- A hanging post that holds the solder nozzle's holder and a core guide's leg beside a soldering iron.
- Datum: its top end and vertical centre plane.
- Behind it an arm offers M4 threads 10 and 30 mm below the top, and supports it down to 38 mm.
- In front, the holder is fixed by two M4 screws on the centre plane, 132 and 151 mm below the top.
- The leg bears on one side, 7 mm from the centre plane, with two M4 screws at mid-thickness, 124 and 142 mm below the top.
- The holder's foot passes under the post 157.5 mm below the top.
- Load: up to 10 N from the solder wire, front to back, 181 mm below the top. A shift of 0.1 mm there is acceptable.
- It travels 75 mm up and down at 250 mm/s; 150 a year.

Stiffness decides the section. I take a 12 x 14 mm aluminium bar, milled to 157 mm, which leaves 0.5 mm above the holder's foot.

The bar is free for 113 mm between the arm and the lowest holder screw, and the load acts 30 mm lower still. With I = 14 x 12³ / 12 = 2,016 mm⁴, 10 N moves the nozzle by about 0.07 mm. That is inside the limit, and aluminium keeps the moving weight low.

All holes lie in two faces, so the piece needs only two drilling set-ups. The holes for the arm are clear; those for holder and leg are tapped M4. The two tapped pairs cross at right angles, but their heights are staggered by at least 8 mm, so 4 mm of metal remains between them.

The part in CadQuery (millimetres):

```python
"""Nozzle post."""

import cadquery as cq

CLEARANCE = {3: 3.4, 4: 4.5, 5: 5.5, 6: 6.6, 8: 9}
POST_T = 12
POST_W = 14
POST_L = 157
POST_SPOTS = [(0, -10), (0, -30)]
POST_HOLDER_SPOTS = [(0, -132), (0, -151)]
POST_LEG_SPOTS = [(-POST_T / 2, -124), (-POST_T / 2, -142)]

post = (
    cq.Workplane("XY", origin=(-POST_T, 0, -POST_L))
    .box(POST_T, POST_W, POST_L, centered=(False, True, False))
    .copyWorkplane(cq.Workplane("YZ"))
    .pushPoints(POST_SPOTS)
    .hole(CLEARANCE[4])
    .copyWorkplane(cq.Workplane("YZ"))
    .pushPoints(POST_HOLDER_SPOTS)
    .hole(4)
    .copyWorkplane(cq.Workplane("XZ", origin=(0, -POST_W / 2, 0)))
    .pushPoints(POST_LEG_SPOTS)
    .hole(4)
)

result = post
```
